This link joins a robot's shoulder to its elbow, on one side only. Datum: the shoulder axis and the output face of its reducer, outward positive.

The shoulder output is Ø140, with six M14 threads in two rows 82 mm apart, at 29 mm pitch, and an 8 mm dowel at 59 mm radius. The elbow output is parallel, 650 mm away and 9 mm farther out. It is Ø105, with six M10 threads in rows 60 mm apart, at 21 mm pitch, and an 8 mm dowel at 44 mm radius. Behind the outputs stand fixed case flanges of Ø190 and Ø145 with their screw heads. Each output has an open centre bore, Ø37 at the shoulder and Ø31 at the elbow, and two Ø9 grease ways. With the arm upright, the shoulder's lie 44 mm above the axis and 8 mm back, and 44 mm below it and 8 mm forward; the elbow's lie 37 mm straight above and below. The arm must seal them all and let grease in through the ways.

Peak torque is 1,029 N·m at the shoulder and 412 N·m at the elbow. End stops push with 12.3 kN at 117 mm from the shoulder axis and 6 kN at 93 mm from the elbow's. The shoulder's stop stands 31° below the forward horizontal, and the elbow's 8° below the forearm's line. From upright the arm leans 95° forward and 70° back; from square to the arm the forearm dips 85° and rises 75°. A 28 mm cable conduit runs from joint to joint and must be replaceable. Weight counts heavily. 800 a year.

Weight and the conduit both call for a hollow link. I cast it flat in A356 round one core, have it hardened to T6, and mill both hubs in one set-up so that their axes stay parallel.

The middle is a closed section 96 mm thick. At each end a pocket opens outward, for the output screws and the conduit. Two cast saddles hold the conduit inside.

Each hub sits on its output with a pilot 3.5 mm deep. The dowel stands in a radial slot, so it clocks the arm without fighting the pilot. Skirts reach back over the fixed flanges and their screw heads.

With friction of 0.15, each M14 must clamp with 24 kN. Under a bare head that presses 154 MPa on metal that yields at 165 MPa. I therefore mill slots for 28 mm hard washers, which bring it to 57 MPa. That is at the least clamp. Tightened to 50 kN, for a twofold margin against slip, the screws press 117 MPa; past 70 kN the washers would sink in, so strong screws must not be tightened to their own limit. The floor under them is 22 mm thick.

Buttressed lugs, and the end of a trough round the elbow hub, meet the stops squarely.

The model, in CadQuery:

```python
"""Upper arm, upright: x points forward and z up to the elbow. The shoulder axis is y; its output face lies at y = -169, and outward is -y.
J2 is the shoulder and J3 the elbow."""

import math
import cadquery as cq


def polar(radius, degrees):
    return radius * math.cos(math.radians(degrees)), radius * math.sin(math.radians(degrees))


UPPER_ARM = 650
RANGES = {"J2": (-95, 70), "J3": (-85, 75)}
PLAY = 0.04
LEAD_IN = 0.5
PITCH = {3: 0.5, 4: 0.7, 5: 0.8, 6: 1, 8: 1.25, 10: 1.5, 12: 1.75, 14: 2}
CLEARANCE = {3: 3.4, 4: 4.5, 5: 5.5, 6: 6.6, 8: 9, 10: 11, 12: 13.5, 14: 15.5}
WASHER_D = {4: 9, 6: 12, 10: 20, 14: 28}  # ISO 7089, 300 HV
PORT_D = 8
PORT_PITCH = 1
# screws are (d, grip, points)
RV40 = dict(flange=190, pilot=160, output=140, thick=24, face=53, case_screw=8,
            output_screws=(14, 22, [(x, y) for x in (-41, 41) for y in (-29, 0, 29)]))
RV20 = dict(flange=145, pilot=124, output=105, thick=20, face=43, case_screw=6,
            output_screws=(10, 15, [(x, y) for x in (-30, 30) for y in (-21, 0, 21)]))
OUTPUT_PILOT = 3.5  # each link is centred so deep on its reducer's output, and clocked by a dowel that enters first
J2_DOWEL = (8, 20, 59)  # d, length, radius
J3_DOWEL = (8, 20, 44)
DOWEL_FLOAT = 0.5  # each dowel stands in a radial slot, with so much room toward the pilot and away from it
HUB_RING, PORT_RING = ((bore, 2, 3, 1.6) for bore in (42, 18))  # bore, cord, width, depth
DRUM_D = 210
J2_SEAM = -116
CONDUIT_D = 28
J2_STOP = dict(high=9, nose=14, buffer=(12, 13, 7))
J3_STOP = dict(high=9, nose=12, buffer=(12, 13, 7))
BLOCK_TIP = -15
OVERRUN, LUG_CREST, LUG_FOOT = 1.5, 10, 32  # degrees from the end of a range to the buffer; widths of the lug that meets it
J2_BLOCK = (114, -31)
J3_BLOCK = (90, -8)
J2_ZERO = 120
J3_ZERO = 150
ARM_ROWS = [(-136, 102, 79, 625, 1400), (-139, 104, 81, 625, 1400), (-175, 105.5, 82.5, 625, 1400), (-208, 104.5, 81.5, 625, 1400),
            (-213, 103, 79.5, 612, 1420), (-230, 96, 70, 505, 1620), (-232, 93, 67, 495, 1650)]
ARM_INNER, ARM_PARTING, ARM_OUTER, ARM_WALL = ARM_ROWS[0][0], ARM_ROWS[2][0], ARM_ROWS[-1][0], 8
LOW_POCKET, HIGH_POCKET = [(0, 0, 84), (-42, 84, 41)], [(0, UPPER_ARM, 58), (-33, 578, 38)]
CLAMPS_AT = [(-46, 138), (-40, 530)]
CLAMP = (68, 36, 12)
CLAMP_SCREWS = (5, ARM_WALL + CLAMP[1] / 2, [(-28, 0), (28, 0)])
WASHER_SLOT = (2, 3)  # room round the washers and depth, for each row of hub screws
ARM_BOSSES, ARM_GROOVE = [(-24, 172), (-78, 172), (-18, 496), (-72, 496)], (-50, 195, 490)
ARM_TAPER = (578, 7)
J3_SEAM = -135
ELBOW_DRUM = 164


def top(z, x=0, y=0):
    return cq.Plane((x, y, z), (1, 0, 0), (0, 0, 1))


def near(y, x=0, z=0):
    return cq.Plane((x, y, z), (1, 0, 0), (0, -1, 0))


def far(y, x=0, z=0):
    return cq.Plane((x, y, z), (1, 0, 0), (0, 1, 0))


def moved(plane, x=0, y=0, z=0, turn=0):
    along, across = polar(1, turn)
    return cq.Plane(plane.toWorldCoords((x, y, z)), plane.xDir * along + plane.yDir * across, plane.zDir)


def on_drum(y, radius, angle, x=0, z=0):
    """A plane that touches a drum lying along y."""
    out_x, out_z = polar(1, angle)
    return cq.Plane((x + radius * out_x, y, z + radius * out_z), (0, 1, 0), (out_x, 0, out_z))


def hull(plane, circles, inset=0.0):
    """The outline round circles (x, y, r) that follow one another counter-clockwise."""
    rounds = [(x, y, r - inset) for x, y, r in circles]
    ways = []
    for (ax, ay, r), (bx, by, s) in zip(rounds, rounds[1:] + rounds[:1]):
        span = math.hypot(bx - ax, by - ay)
        ways.append(math.degrees(math.atan2(by - ay, bx - ax) - math.acos((r - s) / span)))
    outline = cq.Workplane(plane)
    for k, (x, y, r) in enumerate(rounds):
        sweep = (ways[k] - ways[k - 1]) % 360
        turns = [polar(r, ways[k - 1] + sweep * f) for f in (0, 0.5, 1)]
        start, middle, end = [(x + dx, y + dy) for dx, dy in turns]
        outline = outline.lineTo(*start) if k else outline.moveTo(*start)
        outline = outline.threePointArc(middle, end)
    return outline.close()


def corners(x0, x1, y0, y1, r):
    return [(x0 + r, y0 + r, r), (x1 - r, y0 + r, r), (x1 - r, y1 - r, r), (x0 + r, y1 - r, r)]


def ruled(outlines):
    return cq.Workplane(obj=cq.Solid.makeLoft([outline.val() for outline in outlines], True))


def tiers(plane, circles, rows):
    """A solid on an outline that is set in at each height: rows of (height, inset)."""
    return ruled([hull(moved(plane, z=z), circles, inset) for z, inset in rows])


def prism(plane, circles, high):
    return hull(plane, circles).extrude(high)


def spun(profile, plane, angle=360):
    """A turned profile of (diameter, z)."""
    section = cq.Plane(plane.origin, plane.xDir, plane.yDir * -1)
    return cq.Workplane(section).polyline([(d / 2, z) for d, z in profile]).close().revolve(angle, (0, 0, 0), (0, 1, 0))


def disc(plane, d, z0, z1, d1=None):
    return spun([(0, z0), (d, z0), (d1 or d, z1), (0, z1)], plane)


def holes(face, points, d, depth, kind="plain", rise=0, pitch=None):
    """Cutters for holes down from the face, which start so high above it."""
    profile = [(0, rise), (d, rise), (d, -depth)]
    if kind == "tapped":
        pitch = pitch or PITCH[d]
        profile += [(d - pitch, -depth), (d - pitch, -depth - 2 * pitch)]
    profile.append((0, profile[-1][1] - 0.3 * d * (kind == "pointed")))
    return cq.Workplane().newObject([spun(profile, moved(face, x, y)).val() for x, y in points])


def clear(face, screws):
    """Clearance holes from the face under the heads."""
    d, grip, points = screws
    return holes(face, points, CLEARANCE[d], grip)


def seat(face, steps):
    """A stepped bore with a lead-in at each step: steps of (diameter, depth)."""
    profile, z = [(0, 0)], 0
    for d, depth in steps:
        profile += [(d + 2 * LEAD_IN, z), (d, z - LEAD_IN), (d, -depth)]
        z = -depth
    return spun([*profile, (0, z)], face)


def dowel_slot(face, dowel):
    """Its flanks clock the link, and the pilot alone centres it."""
    d, length, radius = dowel
    outline = [(radius + side * DOWEL_FLOAT, 0, (d + PLAY) / 2) for side in (-1, 1)]
    return prism(face, outline, -(length / 2 + 0.5)).union(tiers(face, outline, [(-2 * LEAD_IN, LEAD_IN), (0, -LEAD_IN)]))


def zero_notch(face, radius, angle, d=6, long=8):
    """A half-round notch in a rim. At its axis' zero a gauge drops into it and into its mate across the seam."""
    rim = moved(face, *polar(radius, angle), turn=angle)
    return prism(moved(rim, z=-long), [(0, 0, d / 2), (d, 0, d / 2)], long)


def ring_groove(face, ring):
    """The ring lies against the groove's outer wall."""
    bore, cord, width, depth = ring
    outer = bore + 2 * cord
    inner = outer - 2 * width
    return spun([(inner, 0), (inner, -depth), (outer, -depth), (outer, 0)], face)


J2_HUB, J3_HUB = far(J2_SEAM - 1), far(J3_SEAM - 1, 0, UPPER_ARM)
WASHER_FACES = [near(seam - unit["face"] - unit["output_screws"][1], 0, z)
                for seam, unit, z in ((J2_SEAM, RV40, 0), (J3_SEAM, RV20, UPPER_ARM))]
WASHER_SLOTS = [(face, [(*points[k], WASHER_D[d] / 2 + WASHER_SLOT[0]) for k in row])
                for face, (d, _, points) in zip(WASHER_FACES, (RV40["output_screws"], RV20["output_screws"])) for row in ((0, 2), (3, 5))]
LOW_FLOOR, HIGH_FLOOR = (moved(face, z=WASHER_SLOT[1]) for face in WASHER_FACES)
ARM_TIP = cq.Plane((0, ARM_OUTER, ARM_TAPER[0]), (1, 0, 0),
                   (0, -math.cos(math.radians(ARM_TAPER[1])), math.sin(math.radians(ARM_TAPER[1]))))
J2_PORTS, J3_PORTS = [(8, -44), (-8, 44)], [(0, -37), (0, 37)]
CLAMP_Y, ARM_EARTH = ARM_OUTER + ARM_WALL + CLAMP[1] / 2, near(ARM_INNER - 16, -46, 112)


def hub_cuts(name, face, floor, unit, ports, dowel):
    """An arm hub shrouds the reducer's case and is bolted to its output."""
    deep = unit["face"] - 1
    bottom = moved(face, z=-deep)
    return {
        f"{name} hub": seat(face, [(unit["flange"] + 3, unit["thick"] + unit["case_screw"] + 1),
                                   (unit["pilot"] + 4, deep - OUTPUT_PILOT), (unit["output"], deep)]),
        f"{name} O-ring": ring_groove(bottom, HUB_RING),
        **{f"{name} port O-ring {k}": ring_groove(moved(bottom, x, -y), PORT_RING) for k, (x, y) in enumerate(ports, 1)},
        f"{name} output screws": clear(bottom, unit["output_screws"]),
        f"{name} dowel": dowel_slot(bottom, dowel),
        f"{name} grease wells": holes(bottom, [(x, -y) for x, y in ports], 16, 5, "pointed", rise=4),
        f"{name} grease ports": holes(floor, ports, PORT_D, face.origin.y - deep - floor.origin.y - 2, "tapped", pitch=PORT_PITCH),
    }


ARM_CUTS = {
    **hub_cuts("J2", J2_HUB, LOW_FLOOR, RV40, J2_PORTS, J2_DOWEL),
    **hub_cuts("J3", J3_HUB, HIGH_FLOOR, RV20, J3_PORTS, J3_DOWEL),
    "J2 zero notch": zero_notch(J2_HUB, DRUM_D / 2, -J2_ZERO),
    "J3 zero notch": zero_notch(J3_HUB, ELBOW_DRUM / 2 - 3, -J3_ZERO),
    "pointer hole": holes(on_drum(ARM_PARTING, ELBOW_DRUM / 2 + 10, J3_BLOCK[1], 0, UPPER_ARM), [(0, 0)], 4, 8),
    "earth screw": holes(ARM_EARTH, [(0, 0)], 5, 9, "tapped"),
    **{f"clamp screws {k}": clear(near(ARM_OUTER, *at), CLAMP_SCREWS) for k, at in enumerate(CLAMPS_AT, 1)},
    "accessory threads": holes(near(ARM_OUTER - 3), ARM_BOSSES, 6, ARM_WALL + 6, "tapped"),
}


def bow(plane, low, high, hollow, back):
    """Two circles (x, y, r) joined by a hollow arc in front and a full arc behind."""
    a, b = cq.Vector(low[0], low[1], 0), cq.Vector(high[0], high[1], 0)
    along, span, sides = (b - a).normalized(), (b - a).Length, []
    for radius, sign in ((hollow, 1), (back, -1)):
        to_a, to_b = radius + sign * low[2], radius + sign * high[2]
        run = (to_a**2 - to_b**2 + span**2) / (2 * span)
        centre = a + along * run + cq.Vector(along.y, -along.x, 0) * math.sqrt(to_a**2 - run**2)
        sides.append([centre + (p - centre).normalized() * radius for p in (a, (a + b) * 0.5, b)])
    fore, aft = sides
    return (
        cq.Workplane(plane)
        .moveTo(fore[0].x, fore[0].y)
        .threePointArc(fore[1], fore[2])
        .threePointArc(b + along * high[2], aft[2])
        .threePointArc(aft[1], aft[0])
        .threePointArc(a - along * low[2], fore[0])
        .close()
    )


def beyond(plane):
    """All of the arm that lies outside a plane."""
    return cq.Workplane(plane).rect(1000, 1000).extrude(100)


def lug(face, outline, end):
    return tiers(face, outline, [(ARM_PARTING - 8, 1.5), (ARM_PARTING, -1), (end, 0)])


def buffer_contact(stop, z, angle, side):
    """Where a buffer meets the arm, OVERRUN past the block's last angle: x lies along its face, and side * y points into the arm."""
    return moved(moved(far(0, 0, z), turn=side * OVERRUN - angle), y=side * (stop["nose"] / 2 + stop["buffer"][2]))


J2_CONTACTS = {side: buffer_contact(J2_STOP, 0, J2_BLOCK[1] - end, side) for side, end in zip((-1, 1), RANGES["J2"])}
J3_CONTACTS = {side: buffer_contact(J3_STOP, UPPER_ARM, J3_BLOCK[1] + end, side) for side, end in zip((1, -1), RANGES["J3"])}


def stop_lug(contact, side, hub, tip, end):
    """A buttress on a hub, which the whole buffer meets squarely."""
    outline = [(hub - 16, 2, 2), (tip - 1, 2, 2), (tip - 3, LUG_CREST - 3, 4), (hub - 16, LUG_FOOT, 2)]
    return lug(contact, [(x, side * y, r) for x, y, r in outline][::side], end)


def block_track(wall=0):
    """The trough round the upper hub in which the J3 stop block runs, up to its end."""
    tip, start, end = J3_BLOCK[0] + J3_STOP["high"], moved(J3_HUB, turn=20), moved(J3_CONTACTS[1], y=2 * wall)
    inner, outer, deep = 2 * (tip - J3_STOP["buffer"][1] - 2 - wall), 2 * (tip + 4 + wall), BLOCK_TIP - 1 - wall
    track = spun([(inner - 1, 1), (inner, deep), (outer, deep), (outer + 2, 1)], start, 120)
    return track.cut(cq.Workplane(moved(end, y=200)).rect(400, 400).extrude(300, both=True))


def arm_body():
    x, start, end = ARM_GROOVE
    body = ruled([bow(near(y), (0, 0, low), (0, UPPER_ARM, high), hollow, back) for y, low, high, hollow, back in ARM_ROWS])
    body = body.cut(beyond(ARM_TIP))
    drum = [(0, ARM_PARTING - 25), (DRUM_D - 4, ARM_PARTING - 25), (DRUM_D + 2.5, ARM_PARTING), (DRUM_D, J2_SEAM - 1), (0, J2_SEAM - 1)]
    body = body.union(spun(drum, moved(far(0), turn=-90)))
    for side, contact in J2_CONTACTS.items():
        body = body.union(stop_lug(contact, side, DRUM_D / 2, J2_BLOCK[0] + J2_STOP["high"], J2_SEAM - 2))
    body = body.union(stop_lug(J3_CONTACTS[-1], -1, ELBOW_DRUM / 2 - 4, J3_BLOCK[0] + J3_STOP["high"], ARM_INNER - 1))
    pointer = corners(ELBOW_DRUM / 2 - 14, ELBOW_DRUM / 2 + 9, -8, 8, 4)
    body = body.union(lug(moved(far(0, 0, UPPER_ARM), turn=-J3_BLOCK[1]), pointer, J3_SEAM + BLOCK_TIP - 3))
    for at in ARM_BOSSES:
        body = body.union(disc(near(ARM_OUTER, *at), 28, -1, 3, 22))
    body = body.cut(tiers(near(ARM_OUTER), [(x, start, 10), (x, end, 10.5)], [(-3, 7), (1, -2)]))
    return body.cut(block_track())


def saddle(at, side):
    """The cast half of a conduit clamp, with a lip against which the loose half is pushed."""
    (wide, high, thick), r, face = CLAMP, CONDUIT_D / 2, top(at[1], at[0], CLAMP_Y)
    return (
        prism(moved(face, z=-thick / 2), corners(-wide / 2, wide / 2, -high / 2 - 4, 0, 1), thick)
        .union(prism(moved(face, z=side * thick / 2), corners(-r - 7, r + 7, -high / 2 - 4, 7, 2), side * 4))
        .cut(prism(moved(face, z=-thick), [(0, 0, r), (0, high, r)], 2 * thick))
    )


def arm_room():
    """Both pockets, and the cable way between them."""
    ceiling, floor = ARM_OUTER + ARM_WALL, ARM_INNER - 6
    rows = [(floor, 80, 65, 630), (floor - 4, 84, 69, 630), (-208, 84, 69, 630), (ceiling, 68, 53, 520)]
    room = ruled([bow(near(y), (-31, 100, low), (-29, 560, high), hollow, 1400) for y, low, high, hollow in rows])
    room = room.cut(beyond(moved(ARM_TIP, z=-ARM_WALL)))
    room = room.cut(prism(moved(LOW_FLOOR, z=-ARM_WALL), corners(-130, -20, 10, 84, 5), ARM_WALL))
    for face, unit in ((J2_HUB, RV40), (J3_HUB, RV20)):
        step, end = -unit["thick"] - unit["case_screw"] - 8, 1 - unit["face"] - unit["output_screws"][1]
        land = [(unit["output"], end - WASHER_SLOT[1]), (0, end - WASHER_SLOT[1])]  # level with the pocket's floor, under all washers and grease plugs
        room = room.cut(spun([(0, 0), (unit["flange"] + 19, 0), (unit["flange"] + 19, step), (unit["pilot"] + 14, end), *land], face))
    for solid in (block_track(6), saddle(CLAMPS_AT[0], 1), saddle(CLAMPS_AT[1], -1), disc(ARM_EARTH, 18, -11, 0, 14)):
        room = room.cut(solid)
    for pocket, bottom in ((LOW_POCKET, LOW_FLOOR), (HIGH_POCKET, HIGH_FLOOR)):
        room = room.union(tiers(near(0), pocket, [(-bottom.origin.y, 4), (3 - bottom.origin.y, 1.5), (1 - ARM_OUTER, 0)]))
    return room


arm = arm_body().cut(arm_room())
for face, slot in WASHER_SLOTS:
    arm = arm.cut(prism(face, slot, WASHER_SLOT[1]))
arm = arm.cut(cq.Workplane().newObject([solid for cut in ARM_CUTS.values() for solid in cut.vals()]))

result = arm
```
